A robot's drive belt lies with its teeth in a fixed jaw. This part presses on its smooth back so that the teeth can't climb out.

All sizes in mm from a point midway between the part's two screws, on the floor of the carriage's pocket; x toward the belt, y up from the floor.

- Belt's back, before it is squeezed: x 4.77. The belt covers y 0.1 to 6.1, and its back is 0.63 thick.
- Squeeze when tight: about 0.1, the same every time.
- Opposite flank of the pocket: from x -2.8 at the floor to x -4.88 at y 3.6, a slope of 30 degrees.
- Screws: two M3, 12 apart along the belt, from below the floor, in slots that let them go 2.5 away from the belt and 0.5 toward it.
- Jaw's length along the belt: 24.
- A rail passes at y 10.1.
- Belt pull 22 N; 300 parts a year.

The screws pull downward, but the belt needs pressing sideways. The pocket's sloping flank turns one into the other: each millimetre down moves the part tan 30° = 0.58 mm toward the belt.

The squeeze must not depend on the fitter's hand. So the part seats on the pocket's floor, and its width sets the grip. With the slope in contact, the pressing face stands at x 4.87, 0.1 mm into the belt's back, about a sixth of its thickness. The screws then tighten metal on metal.

It is 24 mm long, like the jaw, to hold every tooth. Its height of 6.3 mm covers the belt's upper edge by 0.2 mm, stays 3.8 mm off the rail and gives the M3 threads their length.

I mill it from 6061 with the narrow foot upward, so that a 60 degree cutter forms the slope directly.

The model, in build123d:

```python
"""Belt wedge. Its screws draw it down the pocket's slope until it seats on the floor, with the belt's teeth shut in the jaw.
Here z is up from the pocket's floor (the brief's y), and y runs along the belt."""

import math
from build123d import *

BELT_PITCH = 2
BELT_T = 0.63  # the belt's back; its 0.75 teeth are left off
PULLEY_D = 12.2
CARRIAGE_T = 6
PAD_U = -7
CLAMP_PITCH_U = 9
CLAMP_PITCH_Z = 12
WEDGE_U = PAD_U - CLAMP_PITCH_U / 2
GROOVE_FLOOR = 2.4
POCKET_LEFT = -14.3
JAW_GAPS = 12
JAW_L = JAW_GAPS * BELT_PITCH
WEDGE_H, WEDGE_ANGLE, BELT_SQUEEZE = 6.3, 30, 0.1  # seated on the pocket's floor, the wedge squeezes the belt's back by a sixth


def tan(degrees):
    return math.tan(math.radians(degrees))


def outline(points, mode=Mode.ADD):
    """Draws a face through the corners in the open sketch, whichever way round they run."""
    area = sum(a[0] * b[1] - a[1] * b[0] for a, b in zip(points, points[1:] + points[:1]))
    return Polygon(*(points if area > 0 else points[::-1]), align=None, mode=mode)


BELT_BACK = -PULLEY_D / 2 - BELT_T
POCKET_SLOPE = (CARRIAGE_T - GROOVE_FLOOR) * tan(WEDGE_ANGLE)
JAW_BOLTS = [(0, -CLAMP_PITCH_Z / 2), (0, CLAMP_PITCH_Z / 2)]
WEDGE_FACE, WEDGE_BACK = BELT_BACK + BELT_SQUEEZE - WEDGE_U, POCKET_LEFT - POCKET_SLOPE - WEDGE_U
WEDGE_SLOPE_H = CARRIAGE_T - GROOVE_FLOOR

with BuildPart() as wedge:
    with BuildSketch(Plane.XZ):
        outline([(WEDGE_FACE, 0), (WEDGE_FACE, WEDGE_H), (WEDGE_BACK, WEDGE_H), (WEDGE_BACK, WEDGE_SLOPE_H),
                 (WEDGE_BACK + WEDGE_SLOPE_H * tan(WEDGE_ANGLE), 0)])
    extrude(amount=JAW_L / 2, both=True)
    with Locations(*JAW_BOLTS):
        Hole(3 / 2)  # M3

result = wedge.part
```
